At each end of its stroke an actuator's nut must stop softly, with up to 3,000 N behind it until power is cut. One stop lies on a flat housing face inside a round wall of 44 mm bore, with an 18 mm screw turning through its middle; the nut's 40 mm foot lands on it. The other rides on the nut's top face round a 28 mm rod, has to stay there unaided, and meets a ring of 29 mm bore and 47.6 mm outside diameter. Each place is 3 mm high. Grease is present, at -20 to 60 °C. With two in every actuator, that makes 12,000 a year.

One shape can serve both places, so I draw a plain ring: 40 mm outside, 27.6 mm bore and 3 mm thick. The bore is 0.4 mm smaller than the rod, so the upper ring grips it and stays put. At the lower end the same bore clears the screw by almost 5 mm all round, and that ring is glued down.

At the upper stop the cap's ring meets the buffer between 29 and 40 mm: 596 mm². At 3,000 N that is 5 MPa. Polyurethane of 90 Shore A takes this and should yield by about a tenth, 0.3 mm, which is still to be tested. It also stands grease. The lower ring has 2 mm all round in which to bulge.

A flat ring needs no mould: it is cut from 3 mm sheet with a steel-rule die.

The part in build123d (millimetres):

```python
"""End buffer."""

from build123d import *

NUT_D = 40
BUFFER_BORE, BUFFER_T = 27.6, 3


def half_section(outside, inside=()):
    """The face that revolves into a turned piece; both outlines run upward."""
    foot = [] if inside and inside[0][1] == outside[0][1] else [(0, outside[0][1])]
    head = [] if inside and inside[-1][1] == outside[-1][1] else [(0, outside[-1][1])]
    return ring_section([*foot, *outside, *head, *inside[::-1]])


def ring_section(points):
    with BuildSketch(Plane.XZ) as sketch:
        Polygon(*[(d / 2, z) for d, z in points], align=None)
    return sketch.sketch


def turned(outside, inside=()):
    with BuildPart() as piece:
        revolve(half_section(outside, inside), Axis.Z)
    return piece.part


bore = BUFFER_BORE
d = NUT_D
height = BUFFER_T

result = turned([(d, 0), (d, height)], [(bore, 0), (bore, height)])
```
